Three of these cut the grass under a robotic mower: 90,000 a year, plus spares that the owner fits.

Each one hangs on a shouldered screw, 62.5 mm from the axis of a disc that turns at 3,000 rpm. The shoulder is 5.6 mm in diameter and leaves 1.1 mm between the screw's head and the disc. The three together must sweep a circle of 180 mm. A fixed guard surrounds them at a radius of 95 mm. A blade must turn freely on its screw, fold back when it strikes a stone or a root, and swing out again by itself. The motor has only 50 W, so the edge must be thin and stay sharp in gritty, wet grass.

An edge that lasts in wet grit needs a hard stainless steel: 420, blanked in a compound die, hardened to 52 HRC and then ground.

- The blade is 35 x 18 x 0.61 mm. Its hole lies 8 mm from one end, so it reaches 27 mm beyond the screw, and its corners sweep the 180 mm.
- It weighs about 2.4 g and pulls with 0.0024 kg x 0.072 m x 314² = 17 N. Over the hole's 5.6 x 0.61 mm that is 5 MPa, so this thin sheet is ample.
- The hole is 5.8 mm, 0.2 mm over the shoulder, and 0.5 mm stays free along it. The blade swings even with some dirt.
- Both long edges are ground at 14 degrees. When one is blunt, the disc can run the other way or the blade can be turned over.
- Corners of 1 mm radius chip less than sharp ones.

The model, in FreeCAD:

```python
"""Blade. Its eye is the origin; both long edges are ground."""

import math
import FreeCAD as App
import Part
from FreeCAD import Vector

BLADE_L = 35
BLADE_W = 18
BLADE_T = 0.61
BLADE_EYE = 8


def tan(degrees):
    return math.tan(math.radians(degrees))


BLADE_BEVEL = 14
BLADE_HOLE = 5.8

half, land = BLADE_W / 2, BLADE_T / tan(BLADE_BEVEL)

section = [(-half, 0), (half, 0), (half - land, BLADE_T), (land - half, BLADE_T)]
points = [Vector(-BLADE_L, y, z) for y, z in section]
ground = Part.Face(Part.makePolygon(points + points[:1])).extrude(Vector(2 * BLADE_L, 0, 0))

blank = Part.makeBox(BLADE_L, BLADE_W, BLADE_T, Vector(-BLADE_EYE, -half, 0))
corners = [e for e in blank.Edges if abs(e.Length - BLADE_T) < 1e-6]
blank = blank.makeFillet(1, corners)

blade = ground.common(blank)
blade = blade.cut(Part.makeCylinder(BLADE_HOLE / 2, 4, Vector(0, 0, -2)))

result = blade.removeSplitter()
Part.show(result)
```
